- Bearing for the pivot of a drone's retracting leg, one at each end of the pin.
- Pin: 4 mm, steel; it turns with the leg and ends level with the frame's outer face.
- Frame: an aluminium wall 4.75 mm thick with a 6 mm hole. The leg's lever turns 0.15 mm from the wall's inner face.
- Motion: 77° in about 5.5 s, twice a flight.
- Load: 1 kN on each bush in a hard landing, with the leg still.
- Dusty, no regular oiling.
- 400 a year.

The motion is slow and rare, and the load comes at rest, so a plain bush does. Free-cutting brass runs on a steel pin without much care and turns quickly from bar.

The bush fills the wall's 4.75 mm and ends flush inside, since the lever leaves only 0.15 mm. In a landing the pressure is 1,000 N / (4 x 4.75 mm) = 53 MPa, which brass takes. An 8 mm flange, 0.8 mm thick, stops it against the outer face and sets its depth.

Pressing such a thin wall into the frame would close the bore. The seat is therefore 5.97 mm, a slip fit in the 6 mm hole, and is bonded. The bore is reamed to 4.03 mm and keeps that size. Seat and bore are cut in one chucking, so they run true to each other.

CAD program (build123d, mm):

```python
"""Pivot bush. Bonded, so that its reamed bore keeps its size."""

from build123d import *

BOND = 0.05  # the frame's pocket for the lever is cut this much deeper
LEAD = 0.3  # lead-in chamfer
RETRACT_HALF = 13
RETRACT_ROOM = (-14.1, 10.5, 8.2)  # from, to, depth
BUSH_BORE = 4.03
BUSH = (6, 8, 0.8)  # seat, flange, its thickness


def section(*points):
    """Half the section of a round piece, from (radius, z) points; a third number is the radius of an arc that ends there."""
    with BuildSketch(Plane.XZ) as half:
        with BuildLine():
            for a, b in zip(points, points[1:] + points[:1]):
                if len(b) > 2:
                    RadiusArc(a[:2], b[:2], b[2])
                else:
                    Line(a[:2], b)
        make_face()
    return half.sketch


BUSH_L = RETRACT_HALF - RETRACT_ROOM[2] - BOND


def bush_section():
    bore, seat, flange = BUSH_BORE / 2, BUSH[0] / 2 - 0.015, BUSH[1] / 2
    return section((bore, -BUSH_L), (seat - LEAD, -BUSH_L), (seat, LEAD - BUSH_L), (seat, 0), (flange, 0), (flange, BUSH[2]), (bore, BUSH[2]))


with BuildPart() as bush:
    revolve(bush_section())

result = bush.part
```
